The arm of a milking robot hangs from a spindle that swings in this housing. Datum: the top face of the deck that carries it, on the swing axis.

The deck is 20 mm thick with a 100 mm bore, and has four M6 threads on a 116 mm circle. A second plate, also 20 mm thick and bored 100, has its top at z -160. The spindle runs in two 32010 taper roller bearings (50 x 80 x 20), with the backs of their cups at z -158 and -34, facing each other. A lip seal, 80 mm outside and 10 wide, closes the top. A V-ring on the spindle rubs on an end face at z -185. A pulley turns from z 18 up.

The arm weighs about 60 kg and tilts the housing with up to 390 N m. The bearings need regreasing. It comes down into hose spray. 300 a year.

Both bearing seats have to share one axis, so the housing is one turned piece, 195 mm long, from 304 hollow bar. It needs no coating under the hose.

It drops through both plates and hangs by a 130 mm flange, 10 mm thick, on the deck. Four M6 screws hold it. The body is 99.96 mm in diameter, so it slides into the 100 mm bores, and the two plates take the tilt: 390 N m over 160 mm is 2.4 kN on each.

The cups sit in 80 N7 bores, which are tight. Between them the bore narrows to 71 mm, which leaves shoulders 4.5 mm high for the cups' backs. The upper bore runs straight out at the top, so the lip seal shares its diameter. The flat lower end is the V-ring's track. A threaded M6 hole between the bearings takes the grease nipple.

The part in CadQuery (millimetres):

```python
"""Bearing housing.

z = 0 is its lower end, 185 below the deck's top face. The heights among the constants count from the stall floor with the arm parked, where that face lies at 1290.
"""

import cadquery as cq

CLEAR = {3: 3.4, 4: 4.5, 5: 5.5, 6: 6.6, 8: 9, 10: 11, 12: 13.5}  # clearance holes
DECK_Z = 1270
SHELF_T = 20
HOUSING_D, HOUSING_BORE, HOUSING_Z, HOUSING_PCD, BEARING_Z = 100, 71, (1105, 1300), 116, (1132, 1256)  # the backs of the two cups
GREASE_Z = 1195
HOUSING_SEAT = 79.976


def turned(profile):
    """Revolves (radius, z) corners about z."""
    return cq.Workplane("XZ").polyline(profile).close().revolve(360, (0, 0), (0, 1))


def housing_profile():
    (z0, z1), (low, high), r, seat = HOUSING_Z, BEARING_Z, HOUSING_D / 2 - 0.02, HOUSING_SEAT / 2
    points = [(seat + 1, z0), (r - 1, z0), (r, z0 + 1), (r, DECK_Z + SHELF_T), (65, DECK_Z + SHELF_T), (65, z1 - 0.5), (64.5, z1), (seat + 1, z1), (seat, z1 - 1), (seat, high),
              (HOUSING_BORE / 2, high), (HOUSING_BORE / 2, low), (seat, low), (seat, z0 + 1)]
    return [(r, z - z0) for r, z in points]


part = (
    turned(housing_profile())
    .faces(">Z").workplane(origin=(0, 0, 0))
    .polarArray(HOUSING_PCD / 2, 45, 360, 4)
    .hole(CLEAR[6])
)
grease = cq.Workplane("XZ", origin=(0, 0, GREASE_Z - HOUSING_Z[0])).circle(6 / 2).extrude(-HOUSING_D / 2)

result = part.cut(grease)
```
